The rear half of a toy warrior robot's head, a helmet with two upright antennas, carries the speaker and closes against the front half in a flat seam; 100,000 are needed a year. Measured from the centreline, the seam and the floor the robot stands on, the front half has 5.4 mm bosses for 2.6 x 8 mm tapping screws at heights of 338 and 285.5 mm, ending 1 mm in front of the seam, and the 28 mm speaker faces backward at a height of 315 mm, with its flat 2 mm rim 14 mm behind the seam. The torso grips the neck in a 26.1 mm hole through a 1.4 mm plate whose top is at 280.8 mm, with a rib 17.5 mm to each side below it, and two 1 mm wires run down through the neck while a child may twist the head.

Everything here can point backward, so one ABS shell from a straight-opening mould will do, with walls of 1.4 mm. The raised strip over the crown is 2.4 mm thick, the band across the nape up to 2.9 and the tab below each ear 4 at the seam, as they aren't hollowed, so sink marks may show there. The speaker's rim lies on a ring 26.2 to 28.6 mm across, and four small posts centre it with 0.15 mm to spare. Behind it, thirteen 2 mm holes run in the mould's direction and let the sound out.

Two tubes reach 1.8 mm past the seam and take the front half's bosses in 5.6 mm sockets, which lines up the halves. The screws go in from behind, so the face stays clean.

The neck is 25.8 mm across. Under the torso's plate it has a rectangular flange 34 mm wide, which can't pull out and meets the ribs when the head is twisted. A 22.6 mm bore leaves ample room for the wires. The antennas are hollow and taper from 12.5 mm deep at the foot to 5.5 at the tip. The skull's panel lines are 0.45 mm deep and run out at the seam.

CAD program (CadQuery, mm):

```python
"""Head rear. x runs across from the centreline, y up from the floor and z backward from the seam."""

import math
from itertools import combinations
import cadquery as cq

WALL, DRAFT, RIB_DRAFT = 1.4, 1.0, 0.6
GROOVE = 0.45
PLAY = 0.2
SKY = 70  # higher than any moulding
CLEAR_D = 2.9
BOSS_D = 5.4
WELL_D = 5.2
TUBE_D = 7.6
SPIGOT = 0.8
NECK_Z = 281


def polar(r, angle, centre=(0, 0)):
    return centre[0] + r * math.cos(math.radians(angle)), centre[1] + r * math.sin(math.radians(angle))


def flip(points):
    return [(-p[0], *p[1:]) for p in points]


def whole(half):
    """A symmetric outline or set of corners from its right half."""
    return half + flip([p for p in half[::-1] if p[0]])


def rect(x0, x1, y0, y1):
    return [(x0, y0), (x1, y0), (x1, y1), (x0, y1)]


def stroke(path, width=0.9):
    """The outline of a panel line along a path."""
    ways = [cq.Vector(b[0] - a[0], b[1] - a[1]).normalized() for a, b in zip(path, path[1:])]
    sides = [(a + b) * (width / 2 / (1 + a.dot(b))) for a, b in zip(ways[:1] + ways, ways + ways[-1:])]
    return [(p[0] - s.y, p[1] + s.x) for p, s in zip(path, sides)] + [(p[0] + s.y, p[1] - s.x) for p, s in zip(path, sides)][::-1]


def shrink(points, by):
    """The outline moved inward."""
    sense = math.copysign(1, sum(a[0] * b[1] - a[1] * b[0] for a, b in zip(points, points[1:] + points[:1])))
    moved = []
    for before, p, after in zip(points[-1:] + points, points, points[1:] + points[:1]):
        a = cq.Vector(p[0] - before[0], p[1] - before[1]).normalized()
        b = cq.Vector(after[0] - p[0], after[1] - p[1]).normalized()
        way = (a + b) * (sense * by / (1 + a.dot(b)))
        moved.append((p[0] - way.y, p[1] + way.x))
    return moved


def draw(plane, points):
    """A closed outline of lines on a workplane, rounded where a corner has a radius as its third number."""
    spots = [cq.Vector(p[0], p[1]) for p in points]
    outline = plane.moveTo(*points[0])
    for before, p, after, given in zip(spots, spots[1:], spots[2:] + spots[:1], points[1:]):
        if len(given) < 3:
            outline = outline.lineTo(p.x, p.y)
            continue
        a, b, r = (before - p).normalized(), (after - p).normalized(), given[2]
        half = math.acos(a.dot(b)) / 2
        start, end = p + a * (r / math.tan(half)), p + b * (r / math.tan(half))
        middle = p + (a + b).normalized() * (r / math.sin(half) - r)
        outline = outline.lineTo(start.x, start.y).threePointArc((middle.x, middle.y), (end.x, end.y))
    return outline.close()


def prism(outline, z0, z1, true_at):
    """An extrusion that narrows by its draft from z0 to z1; the outline holds at true_at."""
    lean = math.tan(math.radians(RIB_DRAFT)) * math.copysign(1, z1 - z0)
    wires = [cq.Wire.makePolygon([(x, y, z) for x, y in shrink(outline, lean * (z - true_at))], close=True) for z in (z0, z1)]
    return cq.Workplane(obj=cq.Solid.makeLoft(wires, True))


def taper(length):
    return abs(length) * math.tan(math.radians(RIB_DRAFT))


def post(x, y, d, z0, z1, draft):
    """A round boss, pin or hole that is d across at z0 and narrows by its draft toward z1."""
    length = z1 - z0
    top = d / 2 - length * math.tan(math.radians(draft))
    return cq.Workplane(obj=cq.Solid.makeCone(d / 2, top, length, cq.Vector(x, y, z0), cq.Vector(0, 0, 1)))


def barrel(profile, at, way="x", full=False):
    """A profile (length, radius) revolved about a line in the parting plane: the half behind that plane, or all of it."""
    if way == "x":
        plane = cq.Plane(origin=(0, at, 0), xDir=(1, 0, 0), normal=(0, 0, 1))
    else:
        plane = cq.Plane(origin=(at, 0, 0), xDir=(0, 1, 0), normal=(0, 0, 1))
    base = cq.Workplane(plane)
    if full:
        base = base.transformed(rotate=(-90, 0, 0))
    return draw(base, profile).revolve(360 if full else 180, (0, 0, 0), (1, 0, 0))


def dot(a, b):
    return a[0] * b[0] + a[1] * b[1] + a[2] * b[2]


def facets(corners):
    """The planes (normal, distance) of a faceted block: its roof over the corners, and drafted sides round them."""
    roof, sides = [], []
    for a, b, c in combinations(corners, 3):
        p, q = [[v - u for u, v in zip(a, other)] for other in (b, c)]
        n = (p[1] * q[2] - p[2] * q[1], p[2] * q[0] - p[0] * q[2], p[0] * q[1] - p[1] * q[0])
        area = math.hypot(*n)
        if abs(n[2]) > 0.04 * area > 0:
            n = [v / math.copysign(area, n[2]) for v in n]
            if all(dot(n, k) <= dot(n, a) + 1e-6 for k in corners):
                roof.append((round(area, 6), n, dot(n, a)))
    for a, b in combinations(corners, 2):
        length = math.hypot(b[0] - a[0], b[1] - a[1])
        for way in (1, -1) if length else ():
            n = (way * (b[1] - a[1]) / length, way * (a[0] - b[0]) / length, 0)
            if all(dot(n, k) <= dot(n, a) + 1e-6 for k in corners):
                c, s = polar(1, DRAFT)
                n = (n[0] * c, n[1] * c, s)
                sides.append((round(length, 6), n, max(dot(n, k) for k in corners)))
    planes = []
    for size, n, d in sorted(sides, reverse=True) + sorted(roof, reverse=True):
        if all(dot(n, m) < 0.998 or size == other and dot(n, m) < 1 - 1e-9 for other, m, _ in planes):  # facets within 3.6 degrees are one
            planes.append((size, n, d))
    return [plane[1:] for plane in planes]


def block(corners, inset=0.0, blend=0.0):
    """A faceted armour block that stands on the parting plane under its corners (x, y, z), its edges blended.
    With an inset it is the room inside, which runs on below the floor; with a negative one, a skin outside."""
    floor = -1 if inset > 0 else 0
    radius = blend - inset if blend - inset > 0.3 and blend else 0
    planes = [(n, d - inset - radius) for n, d in facets(corners)] + [((0, 0, -1), (blend + 2 if radius else 0) - floor)]
    faces = []
    for k, (n, d) in enumerate(planes):
        flat = cq.Plane(origin=tuple(v * d for v in n), normal=tuple(n))
        ring = [flat.toWorldCoords(p).toTuple() for p in rect(-900, 900, -900, 900)]
        for m, e in planes[:k] + planes[k + 1:]:
            kept = []
            for p, q in zip(ring, ring[1:] + ring[:1]):
                s, t = dot(m, p) - e, dot(m, q) - e
                kept += [p] if s <= 0 else []
                kept += [tuple(u + (v - u) * s / (s - t) for u, v in zip(p, q))] if s * t < 0 else []
            ring = kept
        ring = [p for p, q in zip(ring, ring[1:] + ring[:1]) if math.dist(p, q) > 1e-6]
        if len(ring) > 2:
            faces.append(cq.Face.makeFromWires(cq.Wire.makePolygon([cq.Vector(*p) for p in ring], close=True)))
    solid = cq.Solid.makeSolid(cq.Shell.makeShell(faces))
    if not radius:
        return cq.Workplane(obj=solid)
    outer = max(solid.shell([], radius).Shells(), key=lambda s: s.Area())
    below = cq.Workplane("XY", origin=(0, 300, floor - 50)).box(200, 200, 100)
    return cq.Workplane(obj=cq.Solid.makeSolid(outer)).cut(below)


def slab(outline, high):
    """The corners of a flat-topped block."""
    return [(x, y, high) for x, y in outline]


def tube(x, y, tip):
    """The tube that meets a boss of the front half, whose tip lies that far in front of the seam."""
    return post(x, y, TUBE_D, -tip - SPIGOT, SKY, -RIB_DRAFT)


def stub(x, y, tip):
    """What stands of that tube beyond the parting plane."""
    return tube(x, y, tip).cut(cq.Workplane("XY", origin=(x, y, 50)).box(20, 20, 100))


def well(x, y, tip):
    """In that tube: the socket for the boss, the screw's hole and the well for its head."""
    mouth, foot, top = (BOSS_D + PLAY) / 2, WELL_D / 2, WELL_D / 2 + taper(SKY)
    return (
        cq.Workplane("XZ", origin=(x, y, -tip))
        .polyline([(0, -2), (mouth + 0.3, -2), (mouth, 0), (CLEAR_D / 2, 0), (CLEAR_D / 2, WALL), (foot, WALL), (top, WALL + SKY), (0, WALL + SKY)])
        .close()
        .revolve(360, (0, 0, 0), (0, 1, 0))
    )


EAR_Z, SPEAKER_Z, SPEAKER_SEAT = 317.5, 315, 14
HEAD_SCREWS = [(0, 338, 1), (0, 285.5, 1)]
SKULL_HALF = 20.4
SKULL_BLEND = 17
SKULL_BACK = 24
SKULL_LINE_END = (13.2, 344.5)  # the panel lines run open over the crown and meet at the seam
HELMET_SIDE = slab(rect(-22.2, 22.2, 289.6, 312), 5)
TEMPLE = [(15, 338.5, 4.5), (21, 338.5, 4.5), (15, 326, 8.5), (21, 326, 8.5)]
ANTENNA = (19.9, 25.4, 322, 360)
EAR = [(17, 0), (17.3, 12.4), (26.5, 12.6, 2.6), (27, 9.6), (27.7, 9.4, 0.5), (28.3, 5.6), (31.3, 4, 3), (31.7, 0)]
EAR_ROOM = [(12, 0), (12, 10.8), (25.6, 10.9, 2.4), (26.6, 4), (29.6, 2.6), (29.9, 0)]
NECK = [(277.2, 0), (277.4, 12.9), (NECK_Z + 0.1, 12.9), (NECK_Z + 0.2, 15), (296, 15), (296.3, 0)]
NECK_BORE = [(274, 0), (274, 11.3), (282.7, 11.3), (283, 13.4), (299, 13.4), (299.3, 0)]
NECK_KEY = slab(rect(-17, 17, 277.3, 278.8), 14.5)  # a rectangular flange under the torso's top
NAPE = [whole([(12.3, 309, 24.3), (20.4, 305, 11), (11.3, 299.7, 23.2), (19.3, 296.5, 11)]),
        whole([(11.8, 303, 22.6), (18.4, 299, 10), (10.3, 291.2, 19.3), (16.2, 290.2, 10)])]
NAPE_BAND = whole([(0, 307.8), (12, 306.8), (23, 301.5), (23, 305.5), (12, 310.6), (0, 311.6)])
SOUND_HOLES = [(k * 5.8, 0) for k in (-2, -1, 0, 1, 2)] + [(0, k * 5.8) for k in (-2, -1, 1, 2)] + [polar(11.6, a) for a in (45, 135, 225, 315)]


def skull(inset=0.0):
    return block(slab(rect(-SKULL_HALF, SKULL_HALF, 291, 345.8), SKULL_BACK), inset, SKULL_BLEND)


def antenna(tip, root, inset=0.0):
    x0, x1, z0, z1 = ANTENNA
    return block([(x, z, w) for x in (x0, x1) for z, w in ((z0, root), (z1, tip))], inset, 0.7)


# the inside of the shell, less the bosses and ribs that stay in it
room = skull(WALL)
for tier in NAPE:
    room = room.union(block(tier, WALL))
for part in (antenna(5.5, 12.5, WALL), barrel(EAR_ROOM, EAR_Z, full=True)):
    room = room.union(part).union(part.mirror("YZ"))
room = room.union(block(HELMET_SIDE, WALL)).union(barrel(NECK_BORE, 0, "y", full=True))

ring = post(0, SPEAKER_Z, 28.6, SPEAKER_SEAT, 30, -RIB_DRAFT).cut(post(0, SPEAKER_Z, 26.2, SPEAKER_SEAT - 1, 31, RIB_DRAFT))
stops = [post(*polar(15, a, (0, SPEAKER_Z)), 1.7, SPEAKER_SEAT - 2, 30, -RIB_DRAFT) for a in (45, 135, 225, 315)]
for kept in [tube(*s) for s in HEAD_SCREWS] + [ring] + stops:
    room = room.cut(kept)

# skull with its panel lines
line = prism(stroke([(14.8, 312), (15.2, 328), SKULL_LINE_END]), 26, 0, 13).cut(skull(GROOVE))
head = skull().cut(line).cut(line.mirror("YZ"))

# helmet, ears, antennas and nape
head = head.union(block(HELMET_SIDE))
for part in (barrel(EAR, EAR_Z), block(TEMPLE), antenna(5.5, 12.5), block(slab(rect(21, 24.8, 294.6, 308), 3))):
    head = head.union(part).union(part.mirror("YZ"))
head = head.union(barrel(NECK, 0, "y")).union(block(NECK_KEY))
for tier in NAPE:
    head = head.union(block(tier, 0, 0.8))

# relief
head = head.union(skull(-1.5).intersect(prism(NAPE_BAND, -2, 40, 18)))
head = head.union(skull(-1).intersect(prism(whole([(9.3, 310), (7.4, 350)]), -2, 32, 10)))

head = head.cut(room)
for screw in HEAD_SCREWS:
    head = head.union(stub(*screw)).cut(well(*screw))
head = head.cut(cq.Workplane("XY", origin=(0, SPEAKER_Z, 15)).pushPoints(SOUND_HOLES).circle(1).extrude(15))

result = head
```
